This blade is one of a pair on a drone's folding propeller that turns anticlockwise at up to 6,500 rpm, 584 mm across with 224 mm pitch, and lifts 110 N per pair. It swings on a 10 mm bush 32 mm from the shaft, in a 9 mm gap between 16 mm washers, the upper one backed by a wave spring, so that the gap follows the eye; the hub's central block, 16 mm wide, ends 15.3 mm from the pivot, and its corners must stop the blade at about 90 degrees each way. It meets rain, pesticide, sun and the odd rice stalk, farm crews replace it themselves, and 1,200 are needed a year besides spares.

A twisted blade in this number, plus spares, calls for injection moulding. Glass-filled nylon gives the stiffness and tolerates a knock. The blade reaches 260 mm from its pivot. Its angle falls from 20 degrees near the root to 7 at the tip, as a 224 mm pitch asks, and its chord is 53 mm at the widest, which is 50 mm seen from above. The mould parts along both edges, so these keep a 0.9 mm land.

Blade and eye weigh about 41 g and pull 2.4 kN at full speed. The eye, 30 mm across and 9 mm thick, carries that at 15 MPa. Solid, it would sink and hide voids, so a groove in each face leaves rings of about 4 mm round a 3.5 mm web. The web runs on past the eye, and its flanks meet the hub's stops. The gate sits on a small flat at the root, which keeps its stub off the hub. Lift bends the root as well; that needs a spin test.

CAD program (build123d, mm):

```python
"""Anticlockwise propeller blade."""

from math import radians, sin, tan
from build123d import *

ROOT_R = 15
ROOT_T = 9
ROOT_DRAFT = 1
BUSH_D = 10
ROOT_CORE, ROOT_WEB, ROOT_L = (9.3, 10.9), 3.5, 10  # a groove in each face keeps the eye's walls even; the web runs on, and its flanks meet the hub's stops
BLADE_EDGE, GATE_FLAT = 0.9, 0.6
BLADE = [  # from the pivot: chord and leading edge as seen from above, upright thickness, angle
    (2, 28, 14, 5, 0), (20, 28, 14, 5, 0), (32, 31, 14.5, 5, 8), (44, 37, 15.5, 4.8, 16), (58, 45, 17.5, 4.5, 20), (76, 50, 19, 4.3, 18.5), (96, 50, 19, 4.2, 15.7), (121, 47, 18, 3.9, 13.1),
    (146, 43, 16.5, 3.5, 11.3), (171, 39, 15, 3.1, 10), (196, 34, 13, 2.7, 8.9), (218, 29, 11, 2.4, 8.1), (236, 24, 8.5, 2.1, 7.6), (250, 18, 5, 1.8, 7.2), (260, 11, 0.5, 1.5, 7)]
AEROFOIL = [(0, 0), (0.04, 0.5), (0.13, 0.85), (0.3, 1), (0.55, 0.8), (0.8, 0.4), (1, 0)]  # share of the chord, share of the thickness


def outline(corners, z=0.0):
    """A level face through corners (x, y) or (x, y, radius), anticlockwise."""
    points, turns = [Vector(c[0], c[1], z) for c in corners], []
    for k, (p, c) in enumerate(zip(points, corners)):
        a, b = (points[k - 1] - p).normalized(), (points[(k + 1) % len(points)] - p).normalized()
        r, half = c[2] if len(c) > 2 else 0, radians(a.get_angle(b)) / 2
        turns.append((p + a * (r / tan(half)), p + (a + b).normalized() * (r / sin(half) - r), p + b * (r / tan(half))) if r else (p,))
    edges = []
    for turn, following in zip(turns, turns[1:] + turns[:1]):
        if len(turn) == 3:
            edges.append(Edge.make_three_point_arc(*turn))
        if (following[0] - turn[-1]).length > 1e-6:
            edges.append(Edge.make_line(turn[-1], following[0]))
    return Face(Wire(edges))


def half_section(points):
    """Points (radius, z) as a face, for a revolve about z."""
    return Face(Wire.make_polygon([(r, 0, z) for r, z in points]))


def chord_point(row, share, rise=0.0):
    x, chord, lead, _, angle = row
    y = lead - share * chord
    return Vector(x, y, y * tan(radians(angle)) + rise)


def blade_section(row):
    """A flat-bellied aerofoil with a narrow land at each edge, where the mould parts."""
    camber = 0.5 + 0.35 * min(1, max(0, (row[0] - BLADE[1][0]) / 40))
    back, belly = ([chord_point(row, s, way * (BLADE_EDGE / 2 + part * t * (row[3] - BLADE_EDGE))) for s, t in AEROFOIL] for way, part in ((1, camber), (-1, 1 - camber)))
    spline = lambda points: Edge.make_spline(points, parameters=[s ** 0.7 for s, _ in AEROFOIL])
    return Face(Wire([spline(back), Edge.make_line(back[-1], belly[-1]), spline(belly), Edge.make_line(belly[0], back[0])]))


(inner, outer), floor, top = ROOT_CORE, ROOT_WEB / 2, ROOT_T / 2
lean = (top - floor) * tan(radians(2 * ROOT_DRAFT))
with BuildPart() as blade:
    loft([blade_section(row) for row in BLADE])
    with BuildSketch():
        Circle(ROOT_R)
        with Locations((-ROOT_R, 0)):
            Rectangle(2 * GATE_FLAT, 2 * ROOT_R, mode=Mode.SUBTRACT)  # keeps the gate's stub off the hub
    extrude(amount=top, both=True, taper=ROOT_DRAFT)
    extrude(outline([(0, -ROOT_R + 1), (3, -ROOT_R), (ROOT_L + ROOT_R, -ROOT_R, ROOT_R - 1), (ROOT_L + ROOT_R, ROOT_R, ROOT_R - 1), (3, ROOT_R), (0, ROOT_R - 1)]), floor, both=True, taper=ROOT_DRAFT)
    for s in (1, -1):
        revolve(half_section([(inner, s * floor), (outer, s * floor), (outer + lean, s * top), (inner - lean, s * top)]), mode=Mode.SUBTRACT)
    Cylinder(BUSH_D / 2 + 0.1, 2 * ROOT_T, mode=Mode.SUBTRACT)

result = blade.part
```
